Design the piece that carries a welding torch's rail beside a robot's tool flange. The datum is the centre of the flange's face, with X straight out and Y sideways, in mm. The flange has a 25 recess, 6 deep, M6 threads 10 deep at y ±20, and a 6 mm locating pin on the same 40 circle, 45 degrees off that line, at y 14.1, z 14.1 with Z up; it stands 7 proud. The rail is 34 wide and 10 thick. Its back passes through x 8, y 88; it runs outward, tilted 15 degrees toward the flange's axis, and has a groove across its back at that point, 14 wide and 3 deep, with holes for two M5 x 20 screws 23 apart. Either of the last two joints can push with 34 N m if the torch jams. The torch must return to the same place after a change. 400 a year.

This is a short lever between two joints, so I mill it from 6061 aluminium, from both faces, to 16 mm thick, and in a third clamping from the far end. A 4 mm spigot in the flange's recess centres it and the pin sets its angle. Two M6 x 16 screws, sunk 8 mm, have 8 mm of thread in the flange.

The far end is cut at 15 degrees, so the rail gets its tilt without a wedge. A tenon of 13.9 fits the rail's groove with 0.1 of play and bears on the groove's floor. Its shoulders stay 0.5 clear, so only one pair of faces meets. The M5 screws have 13 mm of thread in it.

This joint doesn't bring the rail back to the same place. Over the tenon's length of 34, the 0.1 of play lets the rail twist 0.17 degrees either way, which is 1.2 mm at the wire's tip, 394 out along the rail. The rail's 5.5 screw holes also let it slide 0.25 either way along the tenon. So the rail stays on the arm when a torch is changed: the torch comes out of its clamp, or the arm comes off at the flange. If the rail has been off, the wire's tip must be measured again before the robot welds.

The weakest place is the tenon across its two screw holes, 24 x 13.9. Even the whole 34 N m, bending it the thin way, gives 34,000 / (24 × 13.9² / 6) = 44 MPa, against about 275 for the alloy.

CAD program (FreeCAD, mm):

```python
"""Torch arm."""

import math
import FreeCAD as App
import Part
from FreeCAD import Vector

X, Y, Z = Vector(1, 0, 0), Vector(0, 1, 0), Vector(0, 0, 1)
LEAD_IN = 0.5
SLIP = 0.04  # off a spigot, for a located sliding fit
EASY = 0.1  # off a milled and anodised tenon or tongue
PITCH = {3: 0.5, 4: 0.7, 5: 0.8, 6: 1, 8: 1.25, 10: 1.5}
CLEAR = {3: 3.4, 4: 4.5, 5: 5.5, 6: 6.6, 8: 9, 10: 11}
COUNTERBORE = {3: 6.2, 4: 8, 5: 10, 6: 11, 8: 15, 10: 18}


def polar(radius, angle):
    return radius * math.cos(math.radians(angle)), radius * math.sin(math.radians(angle))


ISO_RECESS = 25
ISO_CIRCLE = 40
TORCH_ARM_THICK, TORCH_ARM_HUB_R, TORCH_ARM_WIDE, TORCH_ARM_LONG, TORCH_SPIGOT, TORCH_SLANT = 16, 22, 34, 88, 4, 15
TORCH_ARM_HEEL = -8  # the centre of its round end
TENON_WIDE, TENON_HIGH, TENON_RELIEF = 14, 3, 0.5  # the arm's end sits in a groove across the rail
# in the tool's frame: x across the tenon, y out of the arm's end
RAIL_PLANE = App.Placement(Vector(TORCH_ARM_THICK / 2, TORCH_ARM_LONG, 0), App.Rotation(Z, -TORCH_SLANT))


def both_sides(corners):
    """The corners of an outline that is symmetric about the u axis, from those on one side."""
    return [*corners, *((u, -v) for u, v in corners[::-1])]


def blind_hole(at, into, d, depth, drill_d, drilled_depth):
    """A reamed or tapped hole, with the drill's deeper hole and its point."""
    core = drill_d / 2
    hole = Part.makeCylinder(d / 2, depth, at, into)
    hole = hole.fuse(Part.makeCylinder(core, drilled_depth, at, into))
    point = Part.makeCone(core, 0, core / math.tan(math.radians(140 / 2)), at + into * drilled_depth, into)
    return hole.fuse(point).removeSplitter()


def edges_across(shape, *places):
    """The edges through the arm's thickness at these places along it."""
    return [e for e in shape.Edges
            if abs(e.BoundBox.XLength - TORCH_ARM_THICK) < 1e-3
            and any(abs(e.CenterOfMass.y - y) < 1e-3 for y in places)]


# Arm
r, half, end = TORCH_ARM_HUB_R, TORCH_ARM_WIDE / 2, TORCH_ARM_LONG + 6
heel = TORCH_ARM_HEEL - r
corners = [Vector(0, u, v) for u, v in both_sides([(heel, r), (ISO_CIRCLE / 2, r), (ISO_CIRCLE, half), (end, half)])]
arm = Part.Face(Part.makePolygon(corners + corners[:1])).extrude(X * TORCH_ARM_THICK)
arm = arm.makeFillet(40, edges_across(arm, ISO_CIRCLE / 2, ISO_CIRCLE))
arm = arm.makeFillet(r - 1, edges_across(arm, heel))

# Slanted end with its tenon
tenon_wide = TENON_WIDE - EASY
waste = Part.makeBox(2 * TORCH_ARM_THICK, TORCH_ARM_THICK, 2 * TORCH_ARM_WIDE,
                     Vector(-TORCH_ARM_THICK, -TENON_RELIEF, -TORCH_ARM_WIDE))
tenon = Part.makeBox(tenon_wide, TENON_HIGH + TENON_RELIEF, 2 * TORCH_ARM_WIDE,
                     Vector(-tenon_wide / 2, -TENON_RELIEF, -TORCH_ARM_WIDE))
waste = waste.cut(tenon)
arm = arm.cut(waste.transformed(RAIL_PLANE.toMatrix()))

# Spigot
spigot_r = (ISO_RECESS - SLIP) / 2
spigot = Part.makeCylinder(spigot_r, TORCH_SPIGOT - LEAD_IN, Vector(0, 0, 0), -X)
lead_in = Part.makeCone(spigot_r, spigot_r - LEAD_IN, LEAD_IN, Vector(LEAD_IN - TORCH_SPIGOT, 0, 0), -X)
arm = arm.fuse(spigot.fuse(lead_in)).removeSplitter()

# Counterbored screw holes
for y in (-ISO_CIRCLE / 2, ISO_CIRCLE / 2):
    mouth = Vector(TORCH_ARM_THICK, y, 0)
    arm = arm.cut(Part.makeCylinder(CLEAR[6] / 2, TORCH_ARM_THICK + 0.5, mouth, -X))
    arm = arm.cut(Part.makeCylinder(COUNTERBORE[6] / 2, 8, mouth, -X))

# Reamed dowel hole
y, z = polar(ISO_CIRCLE / 2, 45)
arm = arm.cut(blind_hole(Vector(0, y, z), X, 6, 8, 5.8, 9))

# Tapped holes for the rail's screws
for z in (-11.5, 11.5):
    hole = blind_hole(Vector(0, TENON_HIGH, z), -Y, 5, 15, 5 - PITCH[5], 15 + 2 * PITCH[5])
    arm = arm.cut(hole.transformed(RAIL_PLANE.toMatrix()))

result = arm
Part.show(result)
```
